Eight posts keep the two plates of a drone's body apart and carry the battery tray's load down through the upper one.
- The plates' facing sides are 46 mm apart.
- Below, the post holds a 3 mm plate. Above, it holds a 3 mm plate with a 2 mm tray on it, and at some posts a further 2 mm angle.
- The tray must come off from above while the post stays on the lower plate.
- Two batteries of 5.4 kg land at 5 g: about 66 N a post.
- The nearest neighbour, a panel socket, is 8 mm from the post's axis.
- 800 a year.

A load of 66 N is slight, so threads and handling set the size. The post is 7 mm round 6061-T6 bar, faced to 46 mm. That leaves 2 mm of metal round an M3 thread and about 4.5 mm to the panel socket.

Each end has its own blind M3 thread, 9 mm deep. One screw from below keeps the post on the lower plate, and another from above holds upper plate and tray, so the tray comes off without loosening the post. A through bolt would free both at once. An M3 x 10 from below reaches 7 mm into the thread.

Both ends are alike, so the post can't be fitted upside down. Their edges have 0.4 mm chamfers, and the faces sit flat on the plates.

The model, in CadQuery:

```python
"""Deck post."""

import cadquery as cq

PITCH = {2: 0.4, 3: 0.5, 4: 0.7, 5: 0.8, 6: 1.0}  # metric coarse threads
LEAD_IN = 0.4
BODY_H = 46
POST_D = 7


def tapped(body, d, end, depth):
    """A blind thread, drilled three pitches deeper."""
    return (
        body.faces(end)
        .workplane(origin=(0, 0, 0))
        .hole(d, depth)
        .faces(end)
        .workplane(origin=(0, 0, 0))
        .hole(d - PITCH[d], depth + 3 * PITCH[d])
    )


length = BODY_H

piece = (
    cq.Workplane("XY")
    .circle(POST_D / 2)
    .extrude(length)
    .edges("%CIRCLE")
    .chamfer(LEAD_IN)
)
piece = tapped(piece, 3, "<Z", 9)
piece = tapped(piece, 3, ">Z", 9)

result = piece
```
